- A toy gecko's tongue. With the mouth open, a child draws it out 16 mm with a fingertip; it stays where it is left and cannot be pulled out altogether or lost inward.
- It slides in a straight guide. Datum: the guide's inner shoulder.
- Ahead of the shoulder: a passage 8.2 mm wide and 1.6 mm high, 2.7 mm long.
- Behind the shoulder: a trough 9.2 mm wide and 17.6 mm long, closed at the back by two lips at its sides.
- It goes in from the front, once.
- With the mouth shut, the front end must lie within 22 mm of the shoulder.
- Friction wanted: about 1.5 N in all pressing on the trough's sides.
- Dry, indoors; 60,000 a year.

Everything happens in one flat strip: blade, springs and stops. It is 8 mm wide and 1.4 thick, which leaves 0.2 mm of play in the passage, so the blade itself never binds.

Two slots, 0.9 mm wide and 10 long, free a finger 1.4 mm wide along each rear edge. A barb on each stands 0.25 mm beyond the trough's wall. Bent in by that much over about 9 mm, an ABS finger presses with 3 × 2300 × 0.32 × 0.25/9³ = 0.76 N, so the pair gives the friction asked for. The strain is under 1 %, which ABS bears for long.

The barbs are 1.4 mm long, so the 17.6 mm trough allows 16 mm of travel. They stop square on the shoulder, and the fingers' ends stop on the rear lips. The barbs slope toward the rear, which lets them in at assembly. The front end curls up on a 10.5 mm radius, as a hook for the fingertip, and is forked. Injection moulding forms it all, parted along the blade.

The part in build123d (millimetres):

```python
"""Tongue. The tip curls up from the origin, and a finger draws it out by that. When it is pushed home, the guide's shoulder lies at x = 9.4. Its edges have play; the barbs of its two spring fingers rub in the guide's trough."""

import math
from build123d import *

def polar(length, angle, start=(0, 0)):
    return start[0] + length * math.cos(math.radians(angle)), start[1] + length * math.sin(math.radians(angle))


TONGUE_W = 8
TONGUE_T = 1.4
TONGUE_L = 27
TONGUE_R = 10.5
TONGUE_CURL = 69
FINGER_L, FINGER_W, FINGER_SLOT, FINGER_BARB, FINGER_BARB_L, FINGER_PRESS = 10, 1.4, 0.9, 0.6, 1.4, 0.25  # two spring fingers press with 0.76 N each


def both(half):
    """An outline from its half on one side of the first axis."""
    return half + [(u, -v) for u, v in half[::-1] if v]


centre, w = (0, TONGUE_R), TONGUE_W / 2
on, barb, out = lambda r, share: polar(r, -90 - TONGUE_CURL * share, centre), TONGUE_L - FINGER_BARB_L, w + FINGER_BARB + FINGER_PRESS
with BuildPart() as tongue:
    with BuildSketch(Plane.XZ):
        with BuildLine():
            ThreePointArc(*(on(TONGUE_R, s) for s in (1, 0.5, 0)))
            Polyline((0, 0), (TONGUE_L, 0), (TONGUE_L, TONGUE_T), (0, TONGUE_T))
            ThreePointArc(*(on(TONGUE_R - TONGUE_T, s) for s in (0, 0.5, 1)))
            Line(on(TONGUE_R - TONGUE_T, 1), on(TONGUE_R, 1))
        make_face()
    extrude(amount=w + 1, both=True)
    tip = on(TONGUE_R, 1)[0]
    with BuildSketch(Plane.XY.offset(-1)):
        Polygon(*both([(tip + 1.9, 0), (tip - 1, 2.6), (tip - 1, w + 0.4), (tip + 1, w + 0.4), (-3, w - 0.3), (0, w), (barb, w), (barb, out), (barb + 0.3, out), (TONGUE_L, w)])[::-1], align=None)
        with GridLocations(0, TONGUE_W - 2 * FINGER_W - FINGER_SLOT, 1, 2):
            with Locations((TONGUE_L, 0)):
                SlotOverall(2 * FINGER_L, FINGER_SLOT, mode=Mode.SUBTRACT)
    extrude(amount=TONGUE_R, mode=Mode.INTERSECT)

result = tongue.part
```
